Please design the side frame of a small toy car's chassis; one piece should serve left and right. We need 40,000 a year.

Datum is the front axle, y rearward, z up. The frame bears this 7.1 mm axle at (0, 0), and on one side of the car a second one like it at (30, 0). Pegs, pins and studs of the 10 mm brick system cross it at (10, 0), (20, 0), (0, 30), (40, 30) and (30, 40). Their holes are 7.3 mm, with 8 mm counterbores 0.9 mm deep. Two pegs, 8.3 mm long with their middle at y 45, enter from behind at z 0 and z 40; the rods that they hold begin at y 45.05.

Across the car, neighbours leave 5.05 mm to either side of the frame's middle plane. A child leaning on the car puts 28 N on the front axle's hole. Children press the pegs in and pull them out by hand, indoors.

The required holes lie on all four sides of a 40 mm square, so a closed square ring joins them and can't fold into a lozenge. Its bars are 9.9 mm wide and thick, which leaves 0.1 mm to the neighbouring layers. It measures 49.9 mm over all. I fill the remaining grid positions too, sixteen holes in all, so the child can build on.

ABS is stiff and grips a peg without much creep. The piece is injection moulded and parts at mid-thickness. Each hole is 7.3 mm at its waist and opens by 1 degree both ways, so the frame is the same from either face and fits both sides. Small pockets between the holes remove thick plastic that would sink.

The two rear sockets are 4.5 mm deep and need a slide. They break into the rear corner holes, which therefore can't take a cross peg while the sockets are filled. I accept this, since no required peg crosses there.

CAD program (build123d, mm):

```python
"""Frame. Its x is the brief's y (rearward) and its y the brief's z (up), from the front axle; its z runs across the car, from the frame's middle plane."""

import functools
import math
from build123d import *

GRID = 10
BEAM = 9.9  # section of every rod
HALF = BEAM / 2
DRAFT, FULL_DRAFT = 0.7, 1
HOLE = 7.3  # peg hole, at its waist
MOUTH, MOUTH_DEPTH = 8, 0.9  # counterbore
STUD = 4.5  # end stud of a rod
SIDES = (1, -1)  # the two ways from a middle
FRAME_HOLES = 5
TOP = 40  # the frame's top row of holes
CUT = Mode.SUBTRACT


def lean(height, angle=DRAFT):
    return height * math.tan(math.radians(angle))


def drafted(sketch, z0, z1, angle=DRAFT):
    """The sketch raised from z0 to z1, narrowing on the way."""
    start = Plane((0, 0, z0), z_dir=(0, 0, z1 - z0))
    solids = [Solid.extrude(Pos(0, 0, z0) * face, (0, 0, z1 - z0)) for face in sketch.faces()]
    if angle:
        solids = [s.draft([f for f in s.faces() if f.bounding_box().size.Z > abs(z1 - z0) / 2], start, angle) for s in solids]
    return Compound(solids)


def barrelled(sketch, height, middle=0):
    """The sketch raised both ways from a parting in its middle."""
    with BuildPart() as body:
        for s in SIDES:
            add(drafted(sketch, middle, middle + s * height / 2, FULL_DRAFT))
    return body.part


def turned(*points):
    """A solid of revolution about z, from (radius, z) points."""
    with BuildPart() as body:
        with BuildSketch(Plane.XZ):
            Polygon(*points, align=None)
        revolve(axis=Axis.Z)
    return body.part


def both_ends(*points):
    """The points, and their mirror image below z = 0."""
    return [*points, *[(r, -z) for r, z in points[::-1] if z]]


def slab(x0, x1, y0, y1, radius=0):
    with BuildSketch() as outline:
        with Locations(((x0 + x1) / 2, (y0 + y1) / 2)):
            RectangleRounded(abs(x1 - x0), abs(y1 - y0), radius) if radius else Rectangle(abs(x1 - x0), abs(y1 - y0))
    return outline.sketch


@functools.cache
def peg_hole():
    """The system's hole through a rod, with a counterbore at each end."""
    seat = HALF - MOUTH_DEPTH
    return turned(*both_ends((HOLE / 2, 0), (HOLE / 2 + lean(seat, FULL_DRAFT), seat), (MOUTH / 2 - 0.02, seat), (MOUTH / 2, HALF + 0.2), (0, HALF + 0.2)))


@functools.cache
def socket(depth, waist=STUD):
    """The system's hole from a face at z = 0 down, entered from one side; it has its nominal size at the depth waist."""
    r = HOLE / 2 + lean(waist - MOUTH_DEPTH, FULL_DRAFT)
    return turned((0, 0.2), (MOUTH / 2, 0.2), (MOUTH / 2 - 0.02, -MOUTH_DEPTH), (r, -MOUTH_DEPTH), (r - lean(depth - MOUTH_DEPTH, FULL_DRAFT), -depth), (0, -depth))


@functools.cache
def web_pockets():
    """The four small pockets between two holes of a rod."""
    with BuildSketch() as pair:
        for s in SIDES:
            Polygon((0, s * 2), (s * 1.75, s * 3.9), (-s * 1.75, s * 3.9), align=None)
    return Compound([solid for s in SIDES for solid in drafted(pair.sketch, s * HALF, s * (HALF - 2.8), FULL_DRAFT).solids()])


def frame_sockets():
    return [Location((TOP + HALF, y, 0), (0, 90, 0)) * socket(STUD) for y in (0, TOP)]


edge = [(k * GRID, 0) for k in range(FRAME_HOLES - 1)]
sides = [Location((TOP / 2, TOP / 2), 90 * k) * Pos(-TOP / 2, -TOP / 2) for k in range(4)]
with BuildPart() as frame:
    with BuildSketch() as outline:
        add(slab(-HALF, TOP + HALF, -HALF, TOP + HALF, 0.5))
        add(slab(HALF, TOP - HALF, HALF, TOP - HALF, 0.5), mode=CUT)
    add(barrelled(outline.sketch, BEAM))
    with Locations(*[side * Pos(at) for side in sides for at in edge]):
        add(peg_hole(), mode=CUT)
        with Locations((GRID / 2, 0)):
            add(web_pockets(), mode=CUT)
    add(frame_sockets(), mode=CUT)

result = frame.part
```
